Upright on the outer side of a powered ankle brace, from ankle to cuff. Positions in mm from the ankle axis, x rearward, y up.
- (0, 0): 22 mm flanged bearing; encoder screws M2.5 at (±14, 0).
- Stop block, inner face: M4 at (0, 27), (0, 46); 3 mm dowels at (±6, 36.5); 4 mm dowel at (15.5, 42).
- Conduit bridge, inner face: M5 at (42.9, 181.3), (2.4, 170.4); 4 mm dowels, fixed in the bridge, at (32.3, 178.4), (13, 173.2).
- Sensor box, outer face: M3 at (22, 148), (22, 163), (22, 180), (22, 200), (-5, 140), (-5, 155).
- Limit switch: M2 at (33.3, 64), (38.6, 60.4), adjustable 0.5 mm. M4 band post: (-24, 217). M3 lead clips: (2, 97), (18, 58). The switch's two thin wires cross near (-2, 68).
- Cuff: two M4 screws 24 apart, settable over 40 mm, the upper up to y = 316.
- Worst load: 1 kN at (98, 196), pointing down and 10° rearward, held at the stop block. 25 yearly.

All the loads that matter lie in the plate's own plane, so a flat 4 mm plate of 7075, milled and black anodised, is enough.

The narrowest place between stop block and bridge is the waist at y = 99. The 1 kN passes 108 mm from its middle. At 32 mm wide, the section modulus is 4 × 32²/6 = 683 mm³, so bending gives 158 MPa. A 35 mm radius leads into the waist to keep the local peak down.

Three pockets with a 1.5 mm floor take out weight. They're cut from the leg side, which leaves the outer face flat for the sensor box, and the two below the bridge stay at least 7 mm from the edges, where bending stress is highest.

The cuff gets one 4.5 mm slot from y = 252 to 316: 24 mm for the screw pitch plus 40 of adjustment. Stop dowels press into holes reamed 0.02 under size. The bridge's dowels slide into holes 0.04 over, so the strut comes off for service. The switch's 3 mm holes give its M2 screws their adjustment.

CAD program (CadQuery, mm):

```python
"""Outer shank strut."""

import math
import cadquery as cq

ANKLE_Z = 88
ANCHOR = (98, 196)  # middle of the conduit seat
HEIGHT = 414
SIDES = (-1, 1)  # the limit switch's two screws, either side of their middle
STRUT_T = 4
STRUT_HALF = 11
STRUT_HUB = 17
WEB = 1.5  # floor of the lightening pockets
LEAD_IN = 0.3
TIGHT = 0.02  # a dowel's seat is reamed this much under size
SLIP = 0.04  # the hole that slides over a pressed dowel is reamed this much over size
STOP_SCREWS = [(0, 27), (0, 46)]
STOP_DOWELS = [(-6, 36.5), (6, 36.5)]
THRUST_DOWEL = (15.5, 42)  # behind the toes-down stop face
BEARING_SEAT = 21.99
STRUT_TOP = HEIGHT - ANKLE_Z
BAND_TOP = (-24, 217)
WAIST_W, WAIST_V, WAIST_R = 32, 99, 35  # the waist takes the rope's whole moment when the lever lies on the toes-down stop
STRUT_OUTLINE = [(0, 0, STRUT_HUB), (21, 27, -10), (31, 50, 7), (38, 61, 6.5), (WAIST_W - STRUT_HALF + WAIST_R, WAIST_V, -WAIST_R), (43, 181, 9), (41, 240, -30),
                 (0, STRUT_TOP - STRUT_HALF, STRUT_HALF), (-26, 243, -15), (*BAND_TOP, 7), (-26, 191, -15), (-41, 32, -30)]
STRUT_POCKETS = [[(-4, 106), (13, 106), (22, 134), (-4, 134)], [(0, 138), (17, 138), (17, 162), (0, 158)],
                 [(-7, 182), (16, 188), (16, 210), (7, 224), (7, 243), (-7, 243)]]
POCKET_R = 3.5
CUFF_SLOT = (252, 316)  # 40 mm of adjustment
ENCODER_SCREWS = [(-14, 0), (14, 0)]
WIRE_HOLE = (-2, 68)
CLIPS = [(2, 97), (18, 58)]  # screws of the sensor clip and of the load cell lead's clip
BRIDGE_TILT = 15
BRIDGE_SCREWS, BRIDGE_DOWELS = (57, 99), (68, 88)  # ahead of the conduit seat
COVER_SCREWS = [(22, 148), (22, 163), (22, 180), (22, 200)]
BOARD_SCREWS = [(-5, 140), (-5, 155)]
CAM_R = 60
ROLLER_AT, ROLLER_X = 56, 5  # degrees up from the rear, and along the switch
SWITCH_BACK = 11.7
SWITCH_PITCH = 6.5
SWITCH_HOLE = 3  # lets the switch be set 0.5 each way
CLEAR = {2.5: 2.9, 3: 3.4, 4: 4.5, 5: 5.5, 6: 6.6, 8: 9, 12: 13.5}


def turned(point, degrees):
    c, s = math.cos(math.radians(degrees)), math.sin(math.radians(degrees))
    return point[0] * c - point[1] * s, point[0] * s + point[1] * c


def belt(circles):
    """The outline of a belt drawn anticlockwise round circles (x, y, r); a negative radius is a hollow corner."""
    ways = [math.degrees(math.atan2(b[1] - a[1], b[0] - a[0]) - math.acos((a[2] - b[2]) / math.dist(a[:2], b[:2]))) for a, b in zip(circles, circles[1:] + circles[:1])]

    def on(c, way):
        dx, dy = turned((c[2], 0), way)
        return c[0] + dx, c[1] + dy

    outline = cq.Workplane("XY").moveTo(*on(circles[0], ways[-1]))
    for k, c in enumerate(circles):
        wrap = (ways[k] - ways[k - 1]) % 360 - 360 * (c[2] < 0)
        if k:
            outline = outline.lineTo(*on(c, ways[k - 1]))
        outline = outline.threePointArc(on(c, ways[k - 1] + wrap / 2), on(c, ways[k]))
    return outline.close()


def rounded(points, radius):
    """A polygon with rounded corners."""
    return cq.Sketch().polygon([*points, points[0]]).vertices().fillet(radius)


def on_bridge(ahead):
    du, dv = turned((-ahead, 0), BRIDGE_TILT)
    return ANCHOR[0] + du, ANCHOR[1] + dv


SWITCH_SCREWS = [turned((s * SWITCH_PITCH / 2 - ROLLER_X, CAM_R + SWITCH_BACK), ROLLER_AT - 90) for s in SIDES]


def make_outer_shank_strut():
    strut = belt(STRUT_OUTLINE).extrude(STRUT_T)
    for pocket in STRUT_POCKETS:
        strut = strut.cut(cq.Workplane("XY").placeSketch(rounded(pocket, POCKET_R)).extrude(STRUT_T - WEB))
    strut = (
        strut.faces("<Z").workplane(origin=(0, 0, 0))
        .cskHole(BEARING_SEAT, BEARING_SEAT + 2 * LEAD_IN, 90)  # F608 seat
    )
    for d, places in ((CLEAR[4], [*STOP_SCREWS, BAND_TOP]), (3 - TIGHT, STOP_DOWELS), (3, CLIPS + COVER_SCREWS + BOARD_SCREWS), (2.5, ENCODER_SCREWS), (SWITCH_HOLE, SWITCH_SCREWS), (6, [WIRE_HOLE]),
                      (CLEAR[5], [on_bridge(a) for a in BRIDGE_SCREWS]), (4 - TIGHT, [THRUST_DOWEL]), (4 + SLIP, [on_bridge(a) for a in BRIDGE_DOWELS])):
        strut = strut.cut(cq.Workplane("XY").pushPoints(places).circle(d / 2).extrude(STRUT_T))
    slot = (
        cq.Workplane("XY")
        .center(0, sum(CUFF_SLOT) / 2)
        .slot2D(CUFF_SLOT[1] - CUFF_SLOT[0] + CLEAR[4], CLEAR[4], 90)
        .extrude(STRUT_T)
    )
    return strut.cut(slot)


result = make_outer_shank_strut()
```
